We need a carrier for the 60 g electrical connector under a drone's nose. It hangs on four rubber dampers, which keep the rotors' shaking away from it.

Heights are above the ground and y runs rearward from the machine's middle. The connector's axis is upright at x = 0, y = −188. Its body is 30 mm across, is bonded in from below, and has a 36 mm shoulder that seats at z = 226. The dampers are at x = ±52.5, y = −257 and −125. Each clips into an 8 mm hole in a plate 3 mm thick, with its underside at z = 207.

Rails of the washing kit stand just below, up to z = 202, and the fuselage begins at z = 245. The crew pushes the plug in from below with up to 50 N. Output is 150 machines a year, one carrier each.

The connector seats 19 mm higher than the dampers' plates, so the carrier is a raised hub with four arms that slope down and out. It is printed in PA12 as one piece, light and free of tooling at 150 a year.

The hub is 46 mm across and 7 mm high, with a 30.2 mm hole for the bond. That leaves a wide ring for the connector's shoulder, which takes the push directly, so the adhesive is not loaded by it.

Each arm takes a quarter of the 50 N. The longest reaches 64 mm from the hub's edge to its damper, which gives 0.8 N m. An arm 8 mm wide and 5 mm deep, with corners rounded to 1.5 mm, has 30 mm³, so the stress is 27 MPa, a little over half of the 48 MPa that the nylon bears. Near the dampers the arms thin to 3.4 mm and run into 19 mm rings, which stay above the rails.

The part in CadQuery (millimetres):

```python
"""Spider, the connector's carrier. z is the height above the ground, and y runs rearward from the machine's middle."""

import cadquery as cq

GLUE_GAP = 0.2
DAMPER_X, DAMPER_YS, DAMPER_TOP, DAMPER_GAP, RING_T, RING_D, RING_BORE = 52.5, (-257, -125), 224, 14, 3, 19, 8
PORT_Y = -188
PORT_Z = 226
PORT_D = 30
Z = cq.Vector(0, 0, 1)
SIDES = (1, -1)


def ring(at, d, bore, length):
    return cq.Workplane("XY", origin=at).circle(d / 2).circle(bore / 2).extrude(length)


def strut(a, b, width, depth):
    way = (b - a).normalized()
    profile = cq.Sketch().rect(width, depth).vertices().fillet(1.5)
    return cq.Workplane(cq.Plane(a, Z.cross(way), way)).placeSketch(profile).extrude((b - a).Length)


DAMPERS = [(side * DAMPER_X, y) for y in DAMPER_YS for side in SIDES]

low = DAMPER_TOP - DAMPER_GAP - RING_T
spider = ring((0, PORT_Y, PORT_Z), 46, PORT_D + GLUE_GAP, 7)
for x, y in DAMPERS:
    out = cq.Vector(x, y - PORT_Y, 0).normalized()
    middle = cq.Vector(x, y, low + RING_T / 2 + 0.2)
    spider = (
        spider
        .union(strut(cq.Vector(0, PORT_Y, PORT_Z + 3.5) + out * 19, cq.Vector(x, y, low + 2) - out * 12, 8, 5))
        .union(strut(middle - out * 15, middle - out * 8.6, 8, RING_T + 0.4))
        .union(ring((x, y, low), RING_D, RING_BORE, RING_T))
    )

result = spider
```
